In a robot's wrist gearing, the last pinion's distance from its wheel decides the play at the tool. This part sits between each of that pinion's two bearings and the housing, and lets a fitter set the distance at assembly.

- Seat in the housing: 62.00 bore, 15 deep, blind, in iron or aluminium.
- Bearing: 52 outside, 15 wide, with extra internal clearance. Its outer ring must slide in by hand once the part is in place.
- Adjustment: at least ±0.15 mm of centre distance. Both ends of the shaft must be set alike, by eye.
- Load: up to 18 kN across the bearing, reversing.
- The setting must never creep in service, in gear oil.
- Two axes of the robot have such a pinion, so it takes four, 1,600 a year.

An eccentric ring does this with one piece. Its bore lies 0.2 mm off the centre of its outside, so turning the ring shifts the bearing by up to 0.2 either way, and the ring is then pressed in at the turn that a trial has found.

Outside it is 62.05, which is 0.05 tight in the seat. The 18 kN acts on an arm of only 0.2 mm and tries to turn the ring with 3.6 N m, far less than the press fit holds. Pressing also closes the bore by about 0.03, so it is ground to 52.03 while free and ends at the bearing's size.

A 2 mm hole through the thick side marks the turn, and the fitter matches it at both ends of the shaft. The wall there is 5.2 mm, against 4.8 opposite.

C45 is turned to 15 wide with 0.8 mm chamfers to lead it in. The outside is ground first, then the bore in an offset chuck.

CAD program (build123d, mm):

```python
"""Setting ring."""

from collections import namedtuple
from build123d import *

Holes = namedtuple("Holes", "out level spots d depth kind sink", defaults=("drill", None))  # sink: spot face (d, height)
Bore = namedtuple("Bore", "out level at d depth cored above lead", defaults=(0, 0, 0))  # cored: the hole before it
Slot = namedtuple("Slot", "out level at size depth turn above", defaults=(0,))  # its flanks are finished to H7
Groove = namedtuple("Groove", "out level at d width")
Turned = namedtuple("Turned", "start outside inside edge", defaults=((), 0.5))  # steps are (diameter, up to z)
PIPE = 16.7  # ISO 7-1, R 3/8
PITCH = {3: 0.5, 4: 0.7, 5: 0.8, 6: 1, 8: 1.25, 10: 1.5, 12: 1.75, 16: 2, PIPE: 1.337, 20: 2.5, 24: 3, 30: 2}  # M30 is fine
N6 = 0.05
MIDDLE = (0, 0)
NJ205 = (25, 52, 15)
SETTING_RING, ECCENTRIC = 62, 0.2
RING_BORE = NJ205[1] + 0.03  # pressing closes it to the bearing's size; of its C3 clearance the bearing keeps 0.02 to 0.05
RING_BLANK = Turned(0, [(SETTING_RING + N6, NJ205[2])], [(NJ205[1] - 3 * ECCENTRIC, NJ205[2])], 0.8)
RING_MARK = Holes("+Z", NJ205[2], [(-(SETTING_RING + NJ205[1]) / 4, 0)], 2, NJ205[2], "through")
WAY = {"+X": Vector(1, 0, 0), "-X": Vector(-1, 0, 0), "+Y": Vector(0, 1, 0), "-Y": Vector(0, -1, 0), "+Z": Vector(0, 0, 1), "-Z": Vector(0, 0, -1)}
CUT = Mode.SUBTRACT


def spot(out, level, at=MIDDLE):
    return Vector({"X": (level, at[0], at[1]), "Y": (at[0], level, at[1]), "Z": (at[0], at[1], level)}[out[-1]])


def seat(out, level=0, at=MIDDLE):
    """The place of something that stands on a face, with its z along out."""
    return Plane(spot(out, level, at), x_dir=(0, 1, 0) if out[1] == "X" else (1, 0, 0), z_dir=WAY[out]).location


def seats(holes, lift=0):
    return [seat(holes.out, holes.level, at) * Pos(0, 0, lift) for at in holes.spots]


def disc(d, start, end, axis="Z", spots=(MIDDLE,), mode=Mode.ADD):
    with Locations(*[seat("+" + axis, (start + end) / 2, at) for at in spots]):
        Cylinder(d / 2, abs(end - start), mode=mode)


def spun(profile, axis="Z", at=MIDDLE, blend=0, mode=Mode.ADD):
    """Revolves (radius, level) points about an axis; blend rounds the corners off the axis."""
    along = WAY["+" + axis]
    across = Vector(0, 0, 1) if axis != "Z" else Vector(1, 0, 0)
    with BuildSketch(Plane(spot(axis, 0, at), x_dir=across, z_dir=across.cross(along))) as half:
        with BuildLine():
            Polyline(*profile, close=True)
        make_face()
        if blend:
            fillet([v for v in half.vertices() if v.X > 1], blend)
    revolve(half.sketch, Axis(spot(axis, 0, at), along), mode=mode)


def tap_drill(d):
    return round(d - PITCH[d] + 0.01, 1)


def removed(cut):
    """The solids that a face, a seat, a pocket or a set of holes takes away."""
    if isinstance(cut, Holes):
        r, deep = cut.d / 2, cut.depth + 0.5 * ("through" in cut.kind)
        top = [(0, cut.sink[1]), (cut.sink[0] / 2, cut.sink[1]), (cut.sink[0] / 2, 0)] if cut.sink else [(0, 0)]
        under = {"tap": lambda: (tap_drill(cut.d) / 2, 2 * PITCH[cut.d]), "ream": lambda: (r - 0.1, 1)}.get(cut.kind)
        floor = [(under()[0], -deep), (under()[0], -deep - under()[1]), (0, -deep - under()[1])] if under else [(0, -deep)]
        profile, places = top + [(r, 0), (r, -deep)] * bool(deep) + floor, seats(cut)
    elif isinstance(cut, Bore):
        r, hub, top = cut.d / 2, max(-cut.cored / 2, 0), cut.above + 0.2
        wall = [(r + cut.lead, top), (r + cut.lead, 0), (r, -cut.lead)] if cut.lead else [(r, top)]
        profile, places = [(hub, top), *wall, (r, -cut.depth), (hub, -cut.depth)], [seat(cut.out, cut.level, cut.at)]
    elif isinstance(cut, Groove):
        profile, places = [(0, 0), (cut.d / 2, 0), (cut.d / 2, cut.width), (0, cut.width)], [seat(cut.out, cut.level, cut.at)]
    else:
        depth = getattr(cut, "depth", 0)
        with BuildPart(mode=Mode.PRIVATE) as pocket:
            with BuildSketch(Plane(seat(cut.out, cut.level, cut.at)).offset(-depth)):
                if isinstance(cut, Slot):
                    SlotOverall(*cut.size, rotation=cut.turn)
                else:
                    RectangleRounded(*cut.size, getattr(cut, "r", 1), rotation=getattr(cut, "turn", 0))
            extrude(amount=depth + cut.above + 0.2)
        return pocket.solids()
    hole = Solid.revolve(Face(Wire.make_polygon([(r, 0, z) for r, z in profile])), 360, Axis.Z)
    return [hole.moved(place) for place in places]


def machine(*cuts):
    """Cuts them into the part that is being built, one side after the other."""
    for side in dict.fromkeys(cut.out for cut in cuts):
        add([solid for cut in cuts if cut.out == side for solid in removed(cut)], mode=CUT)


def contour(start, steps, edge, inside=False):
    """(radius, z) along turned steps, with the edges that stand out chamfered."""
    points, z, way = [], start, -1 if inside else 1
    for k, (d, end) in enumerate(steps):
        drops = [way * (d - steps[i][0]) / 2 if 0 <= i < len(steps) else 2 * edge for i in (k - 1, k + 1)]
        grooved = [0 < i < len(steps) - 1 and way * steps[i][0] < min(way * steps[i - 1][0], way * steps[i + 1][0]) for i in (k - 1, k + 1)]
        first, last = (edge if d and drop > 1.4 * edge and not groove and not (inside and d < 14) else 0 for drop, groove in zip(drops, grooved))
        points += [(d / 2 - way * first, z)] + [(d / 2, z + first)] * bool(first) + [(d / 2, end - last)] * bool(last) + [(d / 2 - way * last, end)]
        z = end
    return points


def turn(shape):
    """Adds a turned body about z."""
    end = shape.outside[-1][1]
    spun([(0, shape.start), *contour(shape.start, shape.outside, shape.edge), (0, end)])
    hollow = []
    for point in [(0, shape.start), *contour(shape.start, shape.inside, shape.edge, True), (0, end)]:
        hollow.append(point)
        if point[0] == 0:
            if len(hollow) > 2:
                spun(hollow, mode=CUT)
            hollow = [point]


with BuildPart() as piece:
    turn(RING_BLANK)
    disc(RING_BORE, 0, NJ205[2], spots=[(ECCENTRIC, 0)], mode=CUT)
    machine(RING_MARK)

result = piece.part
```
